The moving end of an energy chain has to be carried out to a post on a robot's carriage. Design the flat support between them. Datum: the middle of the chain's end bracket, x along the travel, y across it.

- Chain bracket on top: two M6 screws at (0, ±65); the chain is 180 mm wide.
- Cable clamp on top: two M6 screws at (0, ±40).
- Post below: rectangular steel tube 80 × 50 mm, upright, centred at (−142, −290). Its open top should be covered.
- A hose support hangs from the underside at y −45 to −53, from x 0 toward −x.
- Load: 200 N at the datum, in any direction, repeated at every stroke.
- Screws are reached only from above.
- Coolant mist. 60 a year.

The chain ends about 320 mm from the post, so the shelf is a cantilever that runs diagonally. I cut it by laser from 8 mm S235, which welds straight onto the steel post.

The outline follows the load: a pad at the post, about 10 mm larger than the tube on its outer sides for the weld; a slanting neck; and a long pad under the chain bracket. The neck is about 120 mm wide square to its run. With 200 N at a lever of 300 mm, stress is 60,000 / (120 × 8² / 6) = 47 MPa, low enough for repeated strokes.

All four screws for bracket and clamp go into M6 threads in the plate itself, since nobody can hold a nut underneath. Eight millimetres gives that thread more than one diameter of grip. The hose support is welded on, and its face lies only 2 mm from the edge of the clamp's thread at (0, −40), where a 4 mm fillet would run into the thread. Its welds therefore start at x −10, 7 mm clear of the thread, and run toward −x to the plate's edge at about x −70. That gives 60 mm of weld on each side, and its end at x 0 stays unwelded. Corners are rounded to 10 mm and the edges broken by 0.25 mm, because cables pass close by.

The part in FreeCAD (millimetres):

```python
"""Chain shelf."""

import FreeCAD as App
import Part
from FreeCAD import Vector

EDGE_BREAK = 0.25  # on the plate's cut edges


def tapped(at, d, depth):
    return [Part.makeCylinder(d / 2, depth, Vector(x, y, 0)) for x, y in at]


CHAIN_AT = [(0, -65), (0, 65)]
SHELF_T = 8
SHELF = [(-192, -325), (-92, -325), (50, -110), (50, 95), (-40, 95), (-80, -90), (-192, -250)]  # about the chain's moving end
SHELF_HOLES = tapped(CHAIN_AT, 6, SHELF_T)
RELIEF_HOLES = tapped([(0, -40), (0, 40)], 6, SHELF_T)  # the hose support's welds start at x -10, clear of the first thread


def plate(points, radius, thickness, holes):
    outline = Part.makePolygon([Vector(x, y, 0) for x, y in points + points[:1]])
    part = Part.Face(outline).extrude(Vector(0, 0, thickness))
    corners = [e for e in part.Edges if abs(e.CenterOfMass.z - thickness / 2) < 0.01]
    part = part.makeFillet(radius, corners)
    rims = [e for e in part.Edges if abs(e.CenterOfMass.z - thickness / 2) > 0.01]
    part = part.makeChamfer(EDGE_BREAK, rims)
    return part.cut(holes)


result = plate(SHELF, 10, SHELF_T, SHELF_HOLES + RELIEF_HOLES)
Part.show(result)
```
